A toy drone's camera hangs under its belly and needs a housing, open at the top, that protects it in grass and landings; 200,000 a year. Heights are from the floor and y runs rearward from the craft's middle: a lid closes the housing at height 24.4, a circuit board 11.8 mm wide and 0.8 mm thick lies from y = −13 to 24.6 with its underside at 21, and two 1.4 mm screws come down through it at y = −8.2 and 9, ending at height 17.6. The camera module, a 5 × 5 × 3 mm block with its front at y = −17.7, looks forward at height 18.9 through a 4 mm barrel that ends at y = −21.3, a microphone and a lamp need openings at x = ±5, height 22.4, and an 11 × 0.7 mm memory card leaves the rear at heights 19.7 to 20.4; keep 12 mm clear of the floor.

The case is a small tub with exact seats inside, so I mould it in ABS with 1 mm walls. It is 14.6 mm wide and 45 mm long, and its rounded bottom stays 15 mm above the floor.

Two posts carry the board at 21 mm and take the last 3.4 mm of each screw, its point included. Two cheeks stand 4.96 mm apart and pinch the 5 mm module, so the picture stays level without glue.

A nose about 7 mm across surrounds the barrel and ends 0.2 mm ahead of it, so the plastic meets a flat surface before the lens does. The nose, the eye and the two slanted slots face forward, across the mould's pull, and need one side core.

The card's opening needs none. It is a gap in the rear wall, open up to the rim, which the lid closes from above. It is 11.4 mm wide, 0.2 mm clear on each side, with a sloping lead-in.

CAD program (build123d, mm):

```python
"""Camera case."""

import functools
import math
from build123d import *

DRAFT = 0.7  # degrees, on the posts and the card's gap; the end walls lean 1.5
UP = (Align.CENTER, Align.CENTER, Align.MIN)
LEAD_IN = 0.4
PILOT_D = 1.1
BOSS_D = 3.2
CAMERA_W, CAMERA_FRONT, CAMERA_BACK, CAMERA_BOTTOM, CAMERA_ROUND, CAMERA_SEAM = 14.6, -19, 26, 15, 20, 24.4
EYE_Z, NOSE_D, NOSE_L, EYE_D = 18.9, 7.2, 2.5, 4
PINHOLE_X, PINHOLE_Z, PINHOLE_L, PINHOLE_W, PINHOLE_SLANT = 5, 22.4, 1.7, 1, 55
CAMERA_WALL, LID_T, SENSOR_W, SENSOR_L, SENSOR_GRIP = 1, 1.15, 5, 3, 0.04
CAMERA_SCREW_YS = (-8.2, 9)
CAMERA_BOARD_Z = 21
CARD_W = 11
CARD_T = 0.7
CARD_Z = 20.4
CARD_SLOT_PLAY = 0.2


def boss(d, foot, tip):
    """A drafted boss or core pin, d across at its tip, between two heights."""
    root = d / 2 + abs(tip - foot) * math.tan(math.radians(DRAFT))
    return Solid.make_cone(root, d / 2, abs(tip - foot), Plane((0, 0, foot), z_dir=(0, 0, tip - foot)))


def rod(d, z0, z1):
    return Solid.make_cylinder(d / 2, abs(z1 - z0), Plane.XY.offset(min(z0, z1)))


def drafted_block(x0, x1, y0, y1, foot, tip, draft=DRAFT):
    """A block with these sizes at its tip, which widens to its foot."""
    more = abs(tip - foot) * math.tan(math.radians(draft))
    return Solid.make_loft([Wire.make_polygon([(x0 - m, y0 - m, z), (x1 + m, y0 - m, z), (x1 + m, y1 + m, z), (x0 - m, y1 + m, z)])
                            for m, z in ((more, foot), (0, tip))], ruled=True)


def camera_body(inset):
    """The lower half of the camera's case, as a solid or as its room."""
    lean = (CAMERA_SEAM - CAMERA_BOTTOM) * math.tan(math.radians(1.5))
    half, bottom = CAMERA_W / 2 - inset, CAMERA_BOTTOM + inset
    with BuildPart() as body:
        with BuildSketch(Plane.XZ):
            with BuildLine():
                Polyline((-half + lean / 2, CAMERA_ROUND), (-half, CAMERA_SEAM), (half, CAMERA_SEAM), (half - lean / 2, CAMERA_ROUND))
                EllipticalCenterArc((0, CAMERA_ROUND), half - lean / 2, CAMERA_ROUND - bottom, start_angle=180, arc_size=180)
            make_face()
        extrude(amount=2 * CAMERA_BACK, both=True)
        add(drafted_block(-CAMERA_W, CAMERA_W, CAMERA_FRONT + inset + lean, CAMERA_BACK - inset - lean, CAMERA_SEAM, CAMERA_BOTTOM - 0.1, 1.5), mode=Mode.INTERSECT)
        ends = [e for e in body.edges() if e.bounding_box().size.Y < 1 and e.center().Z < CAMERA_SEAM - 0.1]
        fillet(ends, 1.3 - inset)
    return body.part


SENSOR_Y = CAMERA_FRONT + CAMERA_WALL + 0.3  # front of the camera module's block


def eye_plane(y):
    return Plane.XZ.offset(-y) * Pos(0, EYE_Z)


def camera_holes():
    """The eye, and the slanted slots of the microphone and the lamp."""
    with BuildPart() as holes:
        with BuildSketch(eye_plane(SENSOR_Y)):
            Circle(EYE_D / 2 + 0.1)
            for side in (1, -1):
                with Locations((side * PINHOLE_X, PINHOLE_Z - EYE_Z)):
                    SlotOverall(PINHOLE_L, PINHOLE_W, rotation=-side * PINHOLE_SLANT)
        extrude(amount=2 * NOSE_L)
    return holes.part


CARD_SLOT = (CARD_Z - CARD_T - CARD_SLOT_PLAY, CARD_Z + CARD_SLOT_PLAY)  # sill in the case, lintel on the lid


def card_gate(more=0):
    """The gap in the case's back wall, from the sill of the card's slot to the rim."""
    half = CARD_W / 2 + CARD_SLOT_PLAY + more
    return drafted_block(-half, half, CAMERA_BACK - 2, CAMERA_BACK + 1, CAMERA_SEAM, CARD_SLOT[0] - more)


def card_lead_in():
    sill, lintel = CARD_SLOT
    inner, outer = CAMERA_BACK - 0.5, CAMERA_BACK + 0.1
    with BuildPart() as mouth:
        with BuildSketch(Plane.YZ):
            Polygon((inner, sill), (outer, sill - 0.6), (outer, lintel + 0.6), (inner, lintel), align=None)
        extrude(amount=CARD_W / 2 + CARD_SLOT_PLAY, both=True)
    return mouth.part


@functools.cache
def make_camera_case():
    cheek, back = (SENSOR_W - SENSOR_GRIP) / 2, SENSOR_Y + SENSOR_L
    with BuildPart() as posts:
        with Locations(*[(0, y) for y in CAMERA_SCREW_YS]):
            add(boss(BOSS_D, CAMERA_BOTTOM, CAMERA_BOARD_Z))
        with BuildSketch(Plane.XY.offset(CAMERA_BOTTOM)):  # seat of the module: two cheeks pinch its block and keep it level
            side = [(cheek + LID_T, CAMERA_FRONT), (cheek + LID_T, back + LEAD_IN), (cheek + LEAD_IN, back + LEAD_IN), (cheek, back), (cheek, SENSOR_Y)]
            Polygon(*side, *[(-x, y) for x, y in side[::-1]], align=None)
        extrude(amount=EYE_Z + SENSOR_W / 2 - CAMERA_BOTTOM)
        add(camera_body(CAMERA_WALL / 2), mode=Mode.INTERSECT)
    with BuildPart() as case:
        add(camera_body(0))
        with Locations(eye_plane(CAMERA_FRONT + CAMERA_WALL)):
            Cone(NOSE_D / 2 + 0.2, NOSE_D / 2 - 0.1, NOSE_L + CAMERA_WALL, align=UP)
        fillet(case.edges().group_by(Axis.Y)[0], 0.6)
        add(camera_body(CAMERA_WALL), mode=Mode.SUBTRACT)
        add(posts.part)
        add(camera_holes(), mode=Mode.SUBTRACT)
        with Locations(*[(0, y) for y in CAMERA_SCREW_YS]):
            add(rod(PILOT_D, CAMERA_BOTTOM + CAMERA_WALL + 0.4, CAMERA_BOARD_Z), mode=Mode.SUBTRACT)
        add([card_gate(), card_lead_in()], mode=Mode.SUBTRACT)
    return case.part


result = make_camera_case()
```
